Two circuit boards and a small radio receiver, about 0.3 kg with their plugs, need a carrier behind the cabin of a model air taxi that pulls 3 g. Measured from the aircraft's centre line, x forward, it rests on four bosses at x = 0 and −172, y ±42. The power board's holes are at x = −9 and −83, y ±56; the flight board's are at x = −124 and −170, y ±33. The power board's underside lies 8 mm above the bosses, and the flight board must be shielded from vibration. The 26 × 15 mm receiver lies at x = −103, y 50. Screwdrivers must still pass to wing screws at x = −104, y ±22, and, on a 45° slant, to skid screws at x = −114 and −92, y ±58, whose heads sit 29 mm below the bosses' tops; these slanting ways cross the shelf at y ±30. Twelve a year.

The boards' eight fixing points and the screwdrivers' ways all lie in one plane, so a flat sheet does the job: 1.5 mm aluminium 5052, laser cut, with no bends. The metal lets M3 standoffs be clinched into 4.2 mm holes, so no nuts have to be held underneath. The flight board's four standoffs carry silicone bobbins, which keep motor vibration from its sensors.

A window of 30 × 72 mm, centred on x = −103, clears the screwdrivers' ways to both wing screws and the slanting ways to all four skid screws. Two more windows, 56 × 72 and 36 × 48 mm, take out metal under the boards. Bridges of 14 and 11 mm remain between the three. Beside the middle window the margin is wide enough for the receiver, which is taped down.

The outline narrows from 126 to 100 mm toward the tail, and its front edge has a notch 64 mm wide.

The part in CadQuery (millimetres):

```python
"""Avionics shelf. Carries the power board on clinched standoffs and the flight board on silicone mounts. The drivers of the rear skid screws and the front wing screws pass through its middle window."""

import cadquery as cq

POD_SPLIT = 8                                   # x of the joint between the pod's front and rear shells; the shelf ends 2 behind it
SHELF_T = 1.5
KEEL_Y = 42
SHELF_SCREWS = [(x, y) for x in (-172, 0) for y in (-KEEL_Y, KEEL_Y)]
POWER_X, POWER_SIZE, FLIGHT_X, FLIGHT_SIZE, BOARD_EDGE = -46, (84, 122), -147, (56, 76), 5
LEG_SCREWS = (-114, -92, 157, 189)


def board_holes(size):
    return [(u * (size[0] / 2 - BOARD_EDGE), v * (size[1] / 2 - BOARD_EDGE)) for u in (-1, 1) for v in (-1, 1)]


BOARD_POSTS = [(x + u, v) for x, size in ((POWER_X, POWER_SIZE), (FLIGHT_X, FLIGHT_SIZE)) for u, v in board_holes(size)]

edge = [(POD_SPLIT - 14, 32), (POD_SPLIT - 2, 32), (POD_SPLIT - 2, 63), (-120, 63), (-180, 50)]
shelf = (
    cq.Workplane("XY")
    .polyline(edge + [(x, -y) for x, y in edge[::-1]])
    .close()
    .extrude(SHELF_T)
    .edges("|Z")
    .fillet(4)
    .faces(">Z")
    .workplane(origin=(0, 0, 0))
    .pushPoints(SHELF_SCREWS)
    .hole(2 * 1.7)
    .pushPoints(BOARD_POSTS)
    .hole(2 * 2.1)
)
for x, size in ((POWER_X, (56, 72)), (sum(LEG_SCREWS[:2]) / 2, (30, 72)), (FLIGHT_X, (36, 48))):
    window = cq.Workplane("XY").center(x, 0).rect(*size).extrude(SHELF_T).edges("|Z").fillet(4)
    shelf = shelf.cut(window)

result = shelf
```
